A camera head on a small quadcopter tilts from level to 30 degrees nose up. Design the support that carries its pivot. Datum: x forward from the craft's centre, y left, z up from the frame's underside.

The support sits between two side plates, 21.0 mm apart inside and 2 mm thick. A 4.0 mm spacer, 20.8 mm long so that its screws clamp the support, joins the plates at x -4.0, z 18.6, and each has a 3.2 mm hole at x 10.0, z 19.9. Their top edge is at z 23.2 from x 4.5 to 19.5.

The pivot is at x 12.0, z 29.5. There the head has threaded M2 bosses with end faces at y ±14.3, and slots in its floor that leave room out to y ±16.8. That floor lies 1 mm below the pivot and runs 15 mm aft of it, where its lower edge is bevelled by 0.35 mm. Wires and plugs rise between the plates ahead of x 6, within y ±7. A knock puts 50 N sideways on the head. 150 craft a year.

The pivot lies outside and above the plates, so the support must climb over them. A bar between the plates fills the 21 mm, sits on the spacer and puts a 3 mm peg into each plate's hole, so it can't rotate. Ahead of x 5.8 it is open, 15 mm wide, for the wires.

On each side a bridge passes 0.2 mm above the plate's edge and ends in an ear 2 mm thick, with its inner face at y 14.5. That leaves 0.2 mm of play at each boss.

If one ear takes the whole 50 N, the lever from bridge to pivot is 3.3 mm: 165 N mm over 8.6 x 2²/6 = 5.7 mm³ is 29 MPa. Sintered PA12 holds about 45. The corner below stays square: a bevel under bridge and ear, 3 mm wide and 2.4 mm high, would leave only 1.56 mm between the ear's inner corner and the slope. There 50 N x 3.9 mm = 195 N mm over at best 8.6 x 1.56²/6 = 3.5 mm³ would be 56 MPa. The bridge is 2.8 mm deep there, but only 5.8 mm wide on top: 50 N x 4.7 mm = 235 N mm over 5.8 x 2.8²/6 = 7.6 mm³ is 31 MPa, and the straight pull adds 3.

A hit high on the head also rolls it, so that knock must be tried. I print it with the bores upright, so the ear's bending runs within the layers; the bridge's runs across them, where PA12 holds about 40, still above its 34 MPa.

The model, in build123d:

```python
"""Tilt bracket. Clamped between the side plates, on a standoff and two pegs; its ears carry the camera head's pivot."""

import math
from build123d import *

M2_CLEAR = 2.2
PLAY = 0.3
LEAD_IN = 0.4
PLATE_Y, PLATE_T = 10.5, 2.0
PLATE_OUT = PLATE_Y + PLATE_T
MID_SCREW = (-4.0, 18.6)
PEG_AT = (10.0, 19.9)
PEG_D = 3.0
STANDOFF_D = 4.0
SLEEVE_R = 3.2
PIVOT = (12.0, 29.5)
EAR_Y, EAR_T, EAR_R = 14.5, 2.0, 2.8
BRIDGE = [(4.2, 23.4), (14.8, 23.4), (14.8, 26.2), (9, 26.2)]
WEB_Y, BAR_FRONT = 7.5, 5.8  # ahead of its bar the bracket is open for wires and plugs
DOWN = (Align.CENTER, Align.CENTER, Align.MAX)


def polar(radius, angle, centre=(0, 0)):
    return centre[0] + radius * math.cos(math.radians(angle)), centre[1] + radius * math.sin(math.radians(angle))


def side_plane(y):
    """Sketch plane for (x, z) outlines; it extrudes toward -y."""
    return Plane.XZ.offset(-y)


def outline(points, mode=Mode.ADD):
    """A polygon through the points, whichever way round they run."""
    area = sum(a[0] * b[1] - b[0] * a[1] for a, b in zip(points, [*points[1:], points[0]]))
    return Polygon(*(points if area > 0 else points[::-1]), align=None, mode=mode)


def span(x0, x1, y0, y1, mode=Mode.ADD):
    return outline([(x0, y0), (x1, y0), (x1, y1), (x0, y1)], mode)


def facing(at, y):
    """A place at (x, z) on the side y, with its z pointing outward."""
    return Pos(at[0], y, at[1]) * Rot(-math.copysign(90, y), 0, 0)


with BuildPart() as eye:
    with BuildSketch(side_plane(EAR_Y + EAR_T)):
        with Locations(PIVOT):
            Circle(EAR_R)
    extrude(amount=EAR_T)
    chamfer(eye.edges().filter_by(GeomType.CIRCLE), LEAD_IN)
with BuildPart() as bracket:
    with BuildSketch(side_plane(PLATE_Y)):
        with Locations(MID_SCREW, PEG_AT):
            Circle(SLEEVE_R - 0.2)
        make_hull()
    extrude(amount=PLATE_Y)
    with BuildSketch(Plane.XZ):  # clears the head's floor at full tilt
        outline([(-3.5, 21.6), (0.5, 21), (4.2, 23.1), (4.2, 25), (-3.5, 25)])
    extrude(amount=-PLATE_Y, mode=Mode.SUBTRACT)
    with BuildSketch():
        span(BAR_FRONT, BRIDGE[1][0], -WEB_Y, WEB_Y)
    extrude(amount=PIVOT[1], mode=Mode.SUBTRACT)
    with BuildSketch(side_plane(PLATE_Y)):
        outline([PEG_AT, (BRIDGE[1][0] - 1.8, PEG_AT[1]), *BRIDGE[1:], BRIDGE[0], (BRIDGE[0][0], PEG_AT[1])])
    extrude(amount=PLATE_Y - WEB_Y)
    with BuildSketch(side_plane(EAR_Y + EAR_T)):
        outline(BRIDGE)
    extrude(amount=EAR_Y + EAR_T - PLATE_Y)
    with BuildSketch(side_plane(EAR_Y + EAR_T)):
        outline(BRIDGE[:2] + [polar(EAR_R, -5, PIVOT), polar(EAR_R, 145, PIVOT)])
    extrude(amount=EAR_T)
    add(eye.part)
    with Locations(facing(PIVOT, EAR_Y + EAR_T)):
        Hole(M2_CLEAR / 2, EAR_T)
    with Locations(facing(PEG_AT, PLATE_OUT - 0.1)):
        Cylinder(PEG_D / 2, PLATE_T, align=DOWN)
    chamfer(bracket.edges().filter_by(GeomType.CIRCLE).filter_by_position(Axis.Y, PLATE_OUT - 0.2, PLATE_OUT), 0.3)
    with Locations(facing(MID_SCREW, PLATE_Y)):
        Cylinder((STANDOFF_D + PLAY) / 2, PLATE_Y, align=DOWN, mode=Mode.SUBTRACT)
    mirror(about=Plane.XZ)

result = bracket.part
```
